One countershaft goes into each trailer jack, 20,000 a year. It receives torque from a spur gear and drives the main gear at 6 to 1. Heights are from the shoulder on which the spur gear's upper face lies.

The spur gear has a 12 mm bore, 10 mm long, below the shoulder; a Woodruff key, 3 × 3.7 mm and 10 mm in diameter, sits 5.2 mm down. The main gear has 72 teeth of module 1.25, shifted by -0.4, on an axis 52.5 mm away, and occupies heights 1.2 to 13.2 mm. Bushings with a 9.5 mm bore, 8 mm long, start at 14.8 mm above and 10.3 mm below.

A stalled motor puts 14 N m into the shaft. It runs greased, for minutes at a time.

Six to one against 72 teeth means 12 teeth. At 20° any count below 17 is undercut unless shifted, here by at least 0.30; I use +0.4, which also matches the main gear's -0.4 and keeps the centre distance.

At stall the teeth see 14 N m / 7.5 mm = 1.9 kN, so the shaft is 16MnCr5, case hardened for hard flanks on a tough core. It is turned and hobbed, then ground after hardening.

The tooth roots lie at 12.9 mm. The gear seat, 12.02 mm, and the journals, 9.47 mm, are smaller, so the hob runs out freely at both ends. The seat is 0.02 mm over the gear's bore, for a press fit; the key's seat is cut 2.5 mm deep.

Teeth 14.5 mm long cover the main gear's full width and, with the 10 mm seat, leave 0.3 mm of end play at each bushing.

The part in OpenSCAD (millimetres):

```openscad
// Pinion. Origin on the shoulder that the spur gear lies against.

$fn = 96;

function polar(r, angle) = [r * cos(angle), r * sin(angle)];

MAIN_M = 1.25;
PINION_Z = 12;
SHIFT = 0.4;
BACKLASH = 0.05;
SMALL_BUSH = [9.5, 12.7, 8];
SPUR_L = 10;
PINION_W = 14.5;
JOURNAL_L = 8;
SPUR_BORE = 12;
SPUR_PRESS = 0.02; // the press fit holds about 23 N m; the stalled motor gives 14 there
GEAR_KEY = 3;
GEAR_KEY_D = 10;
KEY_SEAT = 2.5;
KEY_AT = 5.2;
KEY_CENTRE = SPUR_BORE / 2 - KEY_SEAT + GEAR_KEY_D / 2;
eps = 0.01;

// Involute function, in degrees.
function inv(angle) = tan(angle) * 180 / PI - angle;

// Involute teeth of 20 degrees, the first on +x.
module gear(module_size, teeth, shift, addendum = 1) {
    pitch_r = module_size * teeth / 2;
    alpha = 20;
    base = pitch_r * cos(alpha);
    root = pitch_r + module_size * (shift - 1.25);
    tip = pitch_r + module_size * (shift + addendum);
    thick = module_size * (PI / 2 + 2 * shift * tan(alpha)) - BACKLASH;
    half = function(r) thick / 2 / pitch_r * 180 / PI + inv(alpha) - inv(acos(base / r));
    foot = max(base + 0.01, root + 0.25 * module_size);
    steps = 12;
    radii = [for (k = [0:steps]) foot + (tip - foot) * k / steps];
    step = 360 / teeth;

    // round bottom of the gap, through both feet and the root
    gap = step / 2 - half(foot);
    gap_w = foot * sin(gap);
    gap_h = foot * cos(gap) - root;
    gap_r = (gap_w * gap_w + gap_h * gap_h) / (2 * gap_h);
    sweep = atan2(gap_w, gap_r - gap_h);
    arc_steps = 16;

    polygon([
        for (i = [0:teeth - 1])
            let (a = i * step, mid = a + step / 2)
            each [
                for (r = radii) polar(r, a - half(r)),
                polar(tip, a),
                for (k = [steps:-1:0]) polar(radii[k], a + half(radii[k])),
                for (k = [1:arc_steps - 1])
                    polar(root + gap_r, mid)
                        - polar(gap_r, mid + sweep * (1 - 2 * k / arc_steps))
            ]
    ]);
}

JOURNAL_D = SMALL_BUSH[0] - 0.03;
SPUR_SEAT_D = SPUR_BORE + SPUR_PRESS;

module journal(chamfer = 0.5) {
    length = SPUR_L + PINION_W + 2 * JOURNAL_L;
    translate([0, 0, -SPUR_L - JOURNAL_L])
        hull() {
            cylinder(d = JOURNAL_D - 2 * chamfer, h = length);
            translate([0, 0, chamfer])
                cylinder(d = JOURNAL_D, h = length - 2 * chamfer);
        }
}

module spur_seat(chamfer = 0.3) {
    translate([0, 0, -SPUR_L]) {
        cylinder(d1 = SPUR_SEAT_D - 2 * chamfer, d2 = SPUR_SEAT_D, h = chamfer);
        translate([0, 0, chamfer])
            cylinder(d = SPUR_SEAT_D, h = SPUR_L - chamfer + eps);
    }
}

module teeth() {
    linear_extrude(PINION_W)
        gear(MAIN_M, PINION_Z, SHIFT);
}

module key_seat() {
    translate([KEY_CENTRE, 0, -KEY_AT])
        rotate([90, 0, 0])
            cylinder(d = GEAR_KEY_D, h = GEAR_KEY, center = true);
}

difference() {
    union() {
        journal();
        spur_seat();
        teeth();
    }
    key_seat();
}
```
